An oil-filled transformer tank, built 300 times a year, is closed by a flat steel cover, and the joint must hold mineral oil at up to 0.34 bar, from a cold start at −45 °C to hot oil at about 100 °C. The tank's opening is 830 × 350 mm, with a flat rim 50 mm wide all round. From the centre of the opening, M10 bolts stand at x ±55, ±165, ±275 and ±385 mm on the lines y ±200 mm, and at y 0 and ±110 mm on the lines x ±440 mm; ten round steel stops, 16 mm across, hold the cover 6 mm above the rim at x 0, ±220 and ±440 mm, y ±200 mm.

The stops fix the closed gap at 6 mm, so the free thickness sets the squeeze. At 8 mm the rubber is pressed by a quarter where the cover rests on them. On the short sides the ten stops stand only at the corners, 400 mm apart, and the three bolts between could bend the cover down and crush the rubber further. So the gasket has four more 16 mm holes, at x ±440 mm, y ±55 mm, each midway between two bolts, and the tank's designer is asked for four more stops to stand in them, 16 mm across and 6 mm high like the rest. The bolts are drawn up evenly, and no further once the cover meets the stops.

The gasket is one closed frame, 930 × 450 mm outside and 830 × 350 mm inside, so there is no joint to leak. It covers the full 50 mm of the rim. The 11 mm bolt holes lie on its middle line, which leaves 19.5 mm of unbroken rubber between each hole and the oil. Fourteen 16 mm holes take the stops.

Oil at 0.34 bar lifts the cover with 0.034 × 830 × 350 = 9.9 kN, or about 450 N for each of the 22 bolts.

Nitrile rubber stands mineral oil, which would swell natural rubber. At 300 a year a steel-rule die pays, and cuts outline and holes in one stroke. Two things are to be tested: the grade's stiffness at −45 °C, and the bolt force that closes so wide a band onto the stops.

The model, in build123d:

```python
"""Cover gasket."""

from build123d import *

RIGHT, BACK, UP = Vector(1, 0, 0), Vector(0, 1, 0), Vector(0, 0, 1)
SIDES = (-1, 1)
CUT = Mode.SUBTRACT
CLEAR = {3: 3.4, 4: 4.5, 5: 5.5, 6: 6.6, 8: 9, 10: 11, 12: 13.5, 16: 17.5}
TANK_L = 830
TANK_W = 350
RIM_W = 50
COVER_GASKET = 8
GASKET_STOP_D = 16
COVER_PITCH = 110
COVER_BOLTS = [((k - 3.5) * COVER_PITCH, y) for y in (-(TANK_W + RIM_W) / 2, (TANK_W + RIM_W) / 2) for k in range(8)] + [(s * (TANK_L + RIM_W) / 2, k * COVER_PITCH) for s in SIDES for k in (-1, 0, 1)]
GASKET_STOPS = [(2 * k * COVER_PITCH, s * (TANK_W + RIM_W) / 2) for s in SIDES for k in range(-2, 3)]
GASKET_STOPS += [(s * (TANK_L + RIM_W) / 2, k * COVER_PITCH / 2) for s in SIDES for k in SIDES]  # between the short sides' bolts, which would bend the cover


def about(width, middle=0):
    return middle - width / 2, middle + width / 2


def on(point, way=UP, x=None):
    """The place whose z points along way."""
    return Plane(Vector(point), x_dir=(BACK if abs(way.X) > 0.9 else RIGHT) if x is None else x, z_dir=way).location


def block(xs, ys, zs, mode=Mode.ADD):
    with Locations(tuple(sum(span) / 2 for span in (xs, ys, zs))):
        Box(*(abs(b - a) for a, b in (xs, ys, zs)), mode=mode)


def holes(d, points, way=UP, reach=15):
    """Round holes that run this far to both sides of each point."""
    with Locations(*[on(point, way) for point in points]):
        Cylinder(d / 2, 2 * reach, mode=CUT)


def cover_plate(zs):
    block(about(TANK_L + 2 * RIM_W), about(TANK_W + 2 * RIM_W), zs)
    holes(CLEAR[10], COVER_BOLTS)


with BuildPart() as part:
    cover_plate((0, COVER_GASKET))
    block(about(TANK_L), about(TANK_W), (0, COVER_GASKET), CUT)
    holes(GASKET_STOP_D, GASKET_STOPS)

result = part.part
```
